Inside a robot's wrist, a short upright shaft has to drive a parallel one 30 mm away at equal speed, the other way round. Design the gear for the first shaft.

Depths count downward from the lower face of the bearing that carries the shaft. Below it the shaft is splined for 12.7 mm: six straight splines 2.5 mm wide, root 8.5 mm, outside 10 mm, centred on the root, with an M4 thread in the end. The bearing's outer ring begins at 18 mm diameter and must not be touched. Down to 3.5 mm the shaft stands in a 20 mm hole. Then a pocket opens, 18 mm from the axis to its wall, with its floor at 17 mm. The second gear's teeth lie from 4.5 to 12 mm.

Torque is 6 N m continuously and 15 N m at peak, reversing, in grease. Play here shows directly at the tool, divided by three. 1,500 a year.

Equal speed at 30 mm means two 30 mm pitch circles. Module 1.5 with 20 teeth puts the tips at 33 mm, 1.5 mm off the pocket's wall.

This is a hard-worked mesh. At peak the teeth carry 15 / 0.015 = 1,000 N over the 7.5 mm that both gears share. That gives about 280 MPa of bending and 1,400 MPa of contact pressure. Only a case-hardened flank stands that, hence 16MnCr5.

The teeth are 9 mm wide, from 4 to 13 mm deep, so they overlap the second gear at both ends. Above them a 15.5 mm hub passes through the 20 mm hole and bears on the bearing's inner ring alone. The gear ends 0.3 mm beyond the shaft, so an end screw and washer clamp it.

Six broached slots share the torque at about 59 MPa, where a single small key would see several times that. The bore is ground and centres the gear. Each tooth is only 0.05 mm thin, to keep play low with unground flanks.

The part in CadQuery (millimetres):

```python
"""Transfer gear. z = 0 is its lower end, 13 mm below the bearing's lower face; z points up."""

import math
import cadquery as cq

TRANSFER = (1.5, 20)
TRANSFER_BACKLASH = 0.05  # off each gear, for flanks that are hobbed and case-hardened
TRANSFER_Z = 35
CROSS_BEARINGS_Z = (48, 56, 64)
SPLINES, SPLINE_ROOT, SPLINE_D, SPLINE_WIDTH = 6, 8.5, 10, 2.5  # straight-sided, to SAE J499 fit 6B; centred on the root


def polar(radius, angle):
    return radius * math.cos(math.radians(angle)), radius * math.sin(math.radians(angle))


def teeth(module, count, backlash):
    """An involute spur gear's outline, 20 degrees, with a tooth on the x axis."""
    pitch = module * count / 2
    base, tip, root = pitch * math.cos(math.radians(20)), pitch + module, pitch - 1.25 * module

    def involute(r):
        angle = math.acos(min(base / r, 1))
        return math.tan(angle) - angle

    def half(r):
        return math.degrees((math.pi * module / 2 - backlash) / (2 * pitch) + involute(pitch) - involute(r))

    middle, step = (base + tip) / 2, 360 / count
    outline = cq.Workplane("XY").moveTo(*polar(root, -half(root)))
    for k in range(count):
        a = k * step
        outline = (
            outline.lineTo(*polar(base, a - half(base)))
            .threePointArc(polar(middle, a - half(middle)), polar(tip, a - half(tip)))
            .threePointArc(polar(tip, a), polar(tip, a + half(tip)))
            .threePointArc(polar(middle, a + half(middle)), polar(base, a + half(base)))
            .lineTo(*polar(root, a + half(root)))
            .lineTo(*polar(root, a + step - half(root)))
        )
    return outline.close()


width, hub, length = 9, 15.5, CROSS_BEARINGS_Z[0] - TRANSFER_Z
key_top = SPLINE_D / 2

keyways = (
    cq.Workplane("XY")
    .polarArray(key_top / 2, 0, 360, SPLINES)
    .box(key_top, SPLINE_WIDTH, length, centered=(True, True, False))
)

result = (
    teeth(*TRANSFER, TRANSFER_BACKLASH)
    .extrude(width)
    .union(cq.Workplane("XY").circle(hub / 2).extrude(length))
    .faces(">Z")
    .workplane(origin=(0, 0, length))
    .hole(SPLINE_ROOT)
    # both ends of the bore
    .edges("%CIRCLE")
    .edges(cq.selectors.BoxSelector((-key_top, -key_top, -1), (key_top, key_top, length + 1), boundingbox=True))
    .chamfer(0.3)
    .cut(keyways)
)
```
